Design the axle for the front idler wheel of a robot's track. It's held at one end only.

Measure from the wheel's middle plane, outboard positive. The axle is carried by a sliding aluminium plate that lies from -94.9 to -73.1 mm and has a 20 mm bore. The hull's side is at -95 mm, and the plate slides along it. The wheel runs on two 6204 bearings (20 × 47 × 14 mm, inner rings 28.6 mm outside), which sit from -46 to -32 and from +14 to +28 mm. A cap closes the hub at +44 mm.

When the track pulls its hardest in reverse, it loads the wheel with 3,900 N at the middle plane. The wheel must come off outboard in the field. Mud and water get everywhere. We need 80 a year.

This is a cantilever, and its root decides the steel. 3,900 N at 73.1 mm gives 285 N m. On the 20 mm section at the mouth of the plate's bore that is 363 MPa, so S355 would yield. I take 42CrMo4, zinc plated, turned in two chuckings.

The shank is 20.04 mm, for a press fit in the bore, and ends at -94 mm, 1 mm short of the hull. A 27 mm collar fills the gap between plate and wheel. One end sits against the plate and sets the depth, the other stops the first bearing. It is smaller than the bearing's inner ring, so it can't rub on the seal.

The 20 mm journal runs on to a circlip groove at +28 mm, right behind the second bearing. With cap and circlip out, the wheel can be drawn off. The axle ends at +33 mm, 11 mm short of the cap.

The part in FreeCAD (millimetres):

```python
"""Idler axle."""

import FreeCAD as App
import Part
from FreeCAD import Vector

CIRCLIPS = {12: (11.5, 1, 3.3, 1.8, 1.7, 3.4, 3.3), 17: (16.2, 1, 3.8, 2.3, 1.7, 3.7, 3.4), 20: (19, 1.2, 4, 2.6, 2, 4, 3.6), 50: (47, 2, 6.9, 5.1, 2.5, 5, 6.3)}
PRESS = 0.04
HULL_Y = 190
TRACK_Y = 285
AXLE_D = 20
AXLE_SHOULDER = -46
AXLE_GROOVE = 28
AXLE_END = 33
SLIDER_T = 22


def half_section(steps):
    """The face of a round piece from (diameter, z) or (diameter, z, chamfer)."""
    points, corners = [Vector(s[0] / 2, 0, s[1]) for s in steps], []
    for k, (step, here) in enumerate(zip(steps, points)):
        neighbours = points[k - 1], points[(k + 1) % len(points)]
        corners += [here + (n - here).normalize() * step[2] for n in neighbours] if len(step) > 2 else [here]
    return Part.Face(Part.makePolygon(corners + corners[:1]))


def turned(*steps):
    return half_section(steps).revolve(Vector(0, 0, 0), Vector(0, 0, 1), 360)


def journal(diameter, shoulder):
    """The steps of an axle from its shoulder out, with the circlip's groove."""
    groove, thickness, *_ = CIRCLIPS[diameter]
    beyond = AXLE_GROOVE + thickness + 0.1
    return [(shoulder, AXLE_SHOULDER), (diameter, AXLE_SHOULDER), (diameter, AXLE_GROOVE), (groove, AXLE_GROOVE),
            (groove, beyond), (diameter, beyond), (diameter, AXLE_END, 1), (0, AXLE_END)]


inner_y = HULL_Y + 1
outer_y = HULL_Y + SLIDER_T - 0.1

start, end = inner_y - TRACK_Y, outer_y - TRACK_Y
axle = turned((0, start), (AXLE_D + PRESS, start, 1), (AXLE_D + PRESS, end), (27, end), *journal(AXLE_D, 27))

result = axle
Part.show(result)
```
